A wheel motor's hub is open on its inboard side, and this cover closes it and carries one of the two wheel bearings. Datum is the plane of the hub's mouth, on the wheel's axis. The hub there is 124 mm across, with a 112 mm bore and six M3 threads on a radius of 59 mm. The bearing, a 6003 (17 x 35 x 10 mm), reaches from 9 mm inside the mouth to 1 mm outside; its outer ring turns with the wheel. A magnetic encoder ring, 58 x 46 x 4 mm, turns along, and its back lies 1 mm outside the mouth. Windings begin 3.5 mm inside. The suspension stands still, at its nearest 10 mm outside the mouth. Side knocks on the tyre load the bearing with about 320 N. 6,000 a year.

Concentric seats matter most: the bearing has to run true to the hub's bore. I die-cast the cover in A380, which at 6,000 a year saves cutting it from solid. Flange, spigot and bearing seat are then turned in one chucking, so they share one axis.

The spigot enters the 112 mm bore by 3 mm with 0.06 mm of play and centres the cover. The screws only clamp, through 3.4 mm holes in a 4 mm flange.

Since the outer ring turns under load, it needs a press fit, so the seat is 35 N7. A lip 3 mm thick stops the ring on the inboard side. The wall round the seat is 4 mm, ample for 320 N.

Between seat and spigot the web is 3 mm thick. Its inner face lies 1 mm outside the mouth, where the encoder ring is bonded, and clears the windings by 4.5 mm. With screw heads, the cover takes under 6 mm of the 10 mm outside, which leaves over 4 mm free.

CAD program (build123d, mm):

```python
"""Hub cover."""

import math
from functools import cache
from build123d import *

CLEAR = {3: 3.4, 4: 4.5, 5: 5.5, 6: 6.6}
HUB_R = 62
HUB_MOUTH = -17
COVER_FACE = -21
MAGNET_D = 112
HUB_SCREW_R = 59
HUB_SCREWS = 6
INNER_BEARING, INNER_BEARING_Z = (17, 35, 10), -18  # 6003
INNER_SEAT_R = (INNER_BEARING[1] - 0.02) / 2


def outline(points):
    """A face in the XY plane from corners (x, y) or (x, y, radius)."""
    face = Face(Wire.make_polygon([p[:2] for p in points]))
    for x, y, radius in (p for p in points if len(p) > 2):
        face = face.fillet_2d(radius, [min(face.vertices(), key=lambda v: math.hypot(v.X - x, v.Y - y))])
    return face if face.normal_at().Z > 0 else -face


def turned(points):
    """A solid of revolution about z from corners (r, z) or (r, z, radius)."""
    return Solid.revolve(Plane.XZ * outline(points), 360, Axis.Z)


HUB_SCREW_POINTS = [(HUB_SCREW_R * math.cos(k * math.tau / HUB_SCREWS), HUB_SCREW_R * math.sin(k * math.tau / HUB_SCREWS)) for k in range(HUB_SCREWS)]
INNER_TOP = INNER_BEARING_Z + INNER_BEARING[2]
SPIGOT_R, SPIGOT_TOP, COVER_WEB = MAGNET_D / 2 - 0.03, HUB_MOUTH + 3, INNER_BEARING_Z
COVER_SPIGOT = [(HUB_R - 0.1, HUB_MOUTH), (SPIGOT_R, HUB_MOUTH), (SPIGOT_R, SPIGOT_TOP - 0.5), (SPIGOT_R - 0.5, SPIGOT_TOP), (52.6, SPIGOT_TOP)]
COVER_INSIDE = [(52.3, COVER_WEB, 1), (22.1, COVER_WEB, 0.8), (21.6, INNER_TOP)]
COVER_SEAT = [(INNER_SEAT_R + 0.5, INNER_TOP), (INNER_SEAT_R, INNER_TOP - 0.5), (INNER_SEAT_R, INNER_BEARING_Z), (14.8, INNER_BEARING_Z)]
COVER_OUTSIDE = [(14.6, COVER_FACE), (HUB_R, COVER_FACE)]


@cache
def make_hub_cover():
    """Seat: 35 N7 for a 6003. z = 0 is the wheel's middle, 17 inside the hub's mouth; z points into the hub."""
    with BuildPart() as part:
        add(turned(COVER_SPIGOT + COVER_INSIDE + COVER_SEAT + COVER_OUTSIDE))
        with Locations(*[(x, y, HUB_MOUTH) for x, y in HUB_SCREW_POINTS]):
            Hole(CLEAR[3] / 2, 5)
    return part.part


result = make_hub_cover()
```
